An emergency stop has to stay down once struck. Two equal pawls, back to back in a tunnel across its sliding latch carrier, do that. Please design the pawl; we need 60,000 a year.

Radii count from the carrier's axis, heights from the tunnel's middle with the carrier at rest.
- Tunnel: right through the 14 mm round carrier, 3.15 mm high, 5.35 mm wide at the top and 4.6 mm at the bottom.
- Spring between the pawls: 2.6 mm outside diameter, 7 mm long at rest, 5.4 mm and 5.6 N when both pawls are pressed in.
- Body: bore of radius 8.8 mm. Two glass-filled nylon ledges, 4.8 mm wide, reach in to radius 8 mm. Each has a ramp at 35° to the axis, from -0.3 to -1.44 mm, and a square underside at -2.2 mm.

Pushed down with 7.4 N, the carrier must be stopped by the pawls within its first 1.3 mm. Pushed harder, it passes, and they catch it at 3.7 mm. Latched, they share about 13 N. Greased, -25 to +40 °C, 200,000 operations.

The nose has two jobs, so it has two faces. Its upper 1.6 mm reaches radius 8.8 mm, and the flat top catches 0.8 mm under the ledge. Below that it slopes back at 35°, like the ramp. At the crest, before friction, the pair holds 2 × 5.6 × tan 35° = 7.8 N, only just above the 7.4 N asked. Friction adds to it; the real margin is to be tested.

The nose is curved to 6 mm radius, tighter than the ledge's 8 mm, so it bears at its middle and not on its corners.

The heel forks round the spring. The spring seats 3.5 mm from the axis, but the tines run on to 1.1 mm, which gives 5.9 mm of guide in the tunnel in place of 3.5 mm. Pressed in, the two heels still stand 0.6 mm apart.

The section is wider above, like the tunnel, so a pawl cannot go in upside down, where it would not catch.

It is injection moulded in unfilled PA6: latched, 6.5 N on about 3.6 mm² is only 2 MPa, and there is no glass in the nose to scrape the ledge.

The model, in build123d:

```python
"""Pawl."""

from math import radians, tan
from build123d import *

STROKE = 5
SPRING_SEAT = -9
FLANGE_Z = 5.5
LOST_MOTION = 3
CEILING = 23.5
STEP_TOP = 6
POST_END = -4.5
POST_TOP = 25
POCKET_R = 8.8
RAMP = 35
PAWL_W = 5.2
PAWL_H = 3
PAWL_SIDE = 83
PAWL_HEEL = 1.1
PAWL_SEAT = 3.5
PAWL_NOSE_R = 6
PAWL_LAND = 1.6
CHAMBER = (-1.5, -17)
WINDOW = (-3, -11)
SPRING_FLOOR = -23
STRIP = 1
ARM_Z = -3.1
TIP_H = 0.6
PLUNGER_END = CHAMBER[1] + STROKE
NO_BRIDGE_Z, NC_BRIDGE_Z = WINDOW[1], ARM_Z - 2 * TIP_H
SPRINGS = {
    "Button spring": (0.9, 17, 4, 19, FLANGE_Z - SPRING_SEAT),
    "Stop spring": (0.9, 14, 5, 29, CEILING - STEP_TOP),
    "Trip spring": (0.5, 5, 20, 51, POST_TOP - POST_END + LOST_MOTION),
    "Pawl spring": (0.35, 2.6, 8, 8.8, 2 * PAWL_SEAT),
    "Return spring": (0.35, 4, 10, 18, PLUNGER_END - SPRING_FLOOR),
    "NO spring": (0.3, 3.6, 6, 10, WINDOW[0] - NO_BRIDGE_Z - STRIP),
    "NC spring": (0.3, 3.6, 6, 10, NC_BRIDGE_Z - STRIP - WINDOW[1]),  # the NO spring again, fitted shorter
}
CUT, KEEP = Mode.SUBTRACT, Mode.INTERSECT


def turned(*profile):
    """A solid of revolution about z from (radius, height) corners."""
    with BuildPart() as part:
        with BuildSketch(Plane.XZ):
            Polygon(*profile, align=None)
        revolve()
    return part.part


def span(u0, u1, v0, v1):
    """A rectangle between its edges."""
    return Pos((u0 + u1) / 2, (v0 + v1) / 2) * Face.make_rect(abs(u1 - u0), abs(v1 - v0))


def pawl_section(play=0):  # wider above, so that a pawl goes in one way up only
    with BuildSketch(Plane.XZ) as sketch:
        Trapezoid(PAWL_W + play, PAWL_H + play, PAWL_SIDE, rotation=180)
    return sketch.sketch


half, slot = PAWL_H / 2, SPRINGS["Pawl spring"][1] / 2 + 0.1
with BuildPart() as pawl:
    with Locations((0, POCKET_R - PAWL_NOSE_R)):
        add(turned((0, -half), (PAWL_NOSE_R - (PAWL_H - PAWL_LAND) * tan(radians(RAMP)), -half),
                   (PAWL_NOSE_R, half - PAWL_LAND), (PAWL_NOSE_R, half), (0, half)))
    extrude(Pos(Y=PAWL_HEEL) * pawl_section(), POCKET_R, dir=(0, 1, 0), mode=KEEP)
    extrude(span(-slot, slot, 0, PAWL_SEAT), PAWL_H, both=True, mode=CUT)

result = pawl.part
```
